A needle that throttles air in a cylinder cover needs a housing that holds, guides and seals it. Heights are from the cover's spot face, outward positive.

- Cover: 12.5 mm spot face, M7x0.5 thread to -5, cavity floor at -5.8. An O-ring 7x1.5 lies in a recess 10.2 mm wide and 1.15 deep.
- Needle: M4 stem above a 4.4 mm collar, 3 mm long. The collar's top moves from -0.8 (shut) to +1.5 (open), where it must be stopped.
- The collar carries an O-ring 2.8x1 in a 2.9 mm groove at its middle, which must seal over the whole travel.
- An M4 lock nut, 7 mm across flats, jams on top.
- Trapped air peaks at 3 MPa.
- Two go in each cylinder: 6,000 a year.

Small threads and a smooth gland in so small a piece suit turning from 11SMnPb30 bar. Both threads and the gland are cut in one chucking, so the needle runs true to the cover. A hexagon is then milled and the piece nickel plated.

The gland is 4.5 mm, which squeezes the needle's 1 mm O-ring to 0.8 mm, or 20%. It opens to 5.1 mm at the mouth, wider than the free ring, so the ring enters uncut. The gland ends at +1.5, where the M4 thread begins. The collar cannot pass it, so the needle stays captive. At 3 MPa it pushes with only 16 mm² x 3 = 48 N.

The 12 mm flange covers the gasket recess and fits the spot face. The threaded body ends at -4.2, clear of the cavity floor. An 8 mm hexagon gives the spanner its grip and the lock nut its seat.

CAD program (FreeCAD, mm):

```python
"""Valve retainer."""

import math

import FreeCAD as App
import Part
from FreeCAD import Vector

FLANGE_D, FLANGE_T, HEX_FLATS, VALVE_TOP = 12, 1.5, 8, 4.5
VALVE_D = 7
VALVE_L = 4.2
NECK_D = 6.3
NECK_W = 1.3
GLAND_D, GLAND_TOP, GLAND_MOUTH, GLAND_LEAD = 4.5, 1.5, 5.1, 0.8  # the needle's collar runs in here
NEEDLE_D = 4
VALVE_BODY = [
    (NECK_D / 2, -VALVE_L),
    (VALVE_D / 2, (VALVE_D - NECK_D) / 2 - VALVE_L),
    (VALVE_D / 2, -NECK_W),
    (NECK_D / 2, -NECK_W),
    (NECK_D / 2, 0),
    (FLANGE_D / 2, 0),
    (FLANGE_D / 2, VALVE_TOP),
]
VALVE_GLAND = [
    (GLAND_MOUTH / 2, -VALVE_L),
    (GLAND_D / 2, GLAND_LEAD - VALVE_L),
    (GLAND_D / 2, GLAND_TOP),
    (NEEDLE_D / 2, GLAND_TOP),
]

# half section, turned about Z
section = VALVE_BODY + [(NEEDLE_D / 2, VALVE_TOP)] + VALVE_GLAND[::-1]
points = [Vector(x, 0, z) for x, z in section]
profile = Part.Face(Part.makePolygon(points + points[:1]))
retainer = profile.revolve(Vector(0, 0, 0), Vector(0, 0, 1), 360)

# hexagon above the flange
hex_r = HEX_FLATS / 2 / math.cos(math.radians(30))
corners = [
    Vector(hex_r * math.cos(math.radians(a)), hex_r * math.sin(math.radians(a)), FLANGE_T)
    for a in range(0, 360, 60)
]
hexagon = Part.Face(Part.makePolygon(corners + corners[:1])).extrude(Vector(0, 0, VALVE_TOP))
around = Part.makeCylinder(FLANGE_D, VALVE_TOP, Vector(0, 0, FLANGE_T)).cut(hexagon)
retainer = retainer.cut(around).removeSplitter()

result = retainer
Part.show(result)
```
